A compass needle, 0.5 mm thick with a 3.2 mm hole, needs a cap to join it to its jewel. Take the needle's underside as datum.

The jewel is a sapphire disc, 2.0 across and 1.2 high, with a hollow cone 0.8 deep facing down. It rests on a fixed point 1.6 above the datum, on a stem 1.2 across. The glass is at 2.9. However the compass is thrown about, the jewel must not come off the point. For carrying, a sleeve 3.6 across with a 1.3 bore rises from below and clamps the cap against the glass with up to 2 N, so give it a square face to push on. The needle must hang steadily, not topple. Keep it light and non-magnetic. We'll make 1,500 a year.

To keep the jewel on the point, the gap to the glass must be less than the cone's 0.8. The cap's top is at 2.3, leaving 0.6.

The jewel sits high in a 2.05 bore, against a 0.3 lip at the top with a 1.5 window through it. That puts the point about 0.95 above the centre of mass of needle and cap, so they hang like a pendulum.

The body is 4.5 across and 1.8 high and rests on the needle. Its neck is turned to 3.0, then staked: it swells to fill the 3.2 hole and forms a rim 3.8 across and 0.3 thick below. That rim holds the needle and gives the sleeve its flat face.

Staking decides the metal. C260 brass can be upset cold, where leaded free-cutting brass would tend to crack. It is turned and drilled neck out.

The model, in OpenSCAD:

```openscad
// Needle cap.

$fn = 96;

EDGE = 0.3; // chamfer of turned pieces
NEEDLE_T = 0.5;
CAP_D = 4.5;
CAP_H = 1.8;
CAP_WINDOW = 1.5;
CAP_NECK = 3;
NEEDLE_HOLE = 3.2;
CAP_FLARE = 3.8; // staking swells the neck to fill the hole
CAP_FLARE_H = 0.3;
CAP_BORE = 2.05;
CAP_LIP = 0.3;
staked = true;

eps = 0.01;

upset = (CAP_FLARE_H * (pow(CAP_FLARE, 2) - pow(CAP_BORE, 2))
         + NEEDLE_T * (pow(NEEDLE_HOLE, 2) - pow(CAP_NECK, 2)))
        / (pow(CAP_NECK, 2) - pow(CAP_BORE, 2));
neck = staked ? NEEDLE_HOLE : CAP_NECK;
flare = staked ? CAP_FLARE : CAP_NECK;
flare_h = staked ? CAP_FLARE_H : upset;

module cap() {
    difference() {
        union() {
            translate([0, 0, NEEDLE_T])
                hull() {
                    cylinder(d = CAP_D, h = CAP_H - EDGE);
                    cylinder(d = CAP_D - 2 * EDGE, h = CAP_H);
                }
            translate([0, 0, -eps])
                cylinder(d = neck, h = NEEDLE_T + 2 * eps);
            translate([0, 0, -flare_h])
                cylinder(d = flare, h = flare_h);
        }

        // window
        translate([0, 0, -flare_h - eps])
            cylinder(d = CAP_WINDOW, h = flare_h + NEEDLE_T + CAP_H + 2 * eps);

        // bore, up to the lip
        translate([0, 0, -flare_h - eps])
            cylinder(d = CAP_BORE, h = flare_h + eps + NEEDLE_T + CAP_H - CAP_LIP);
    }
}

cap();
```
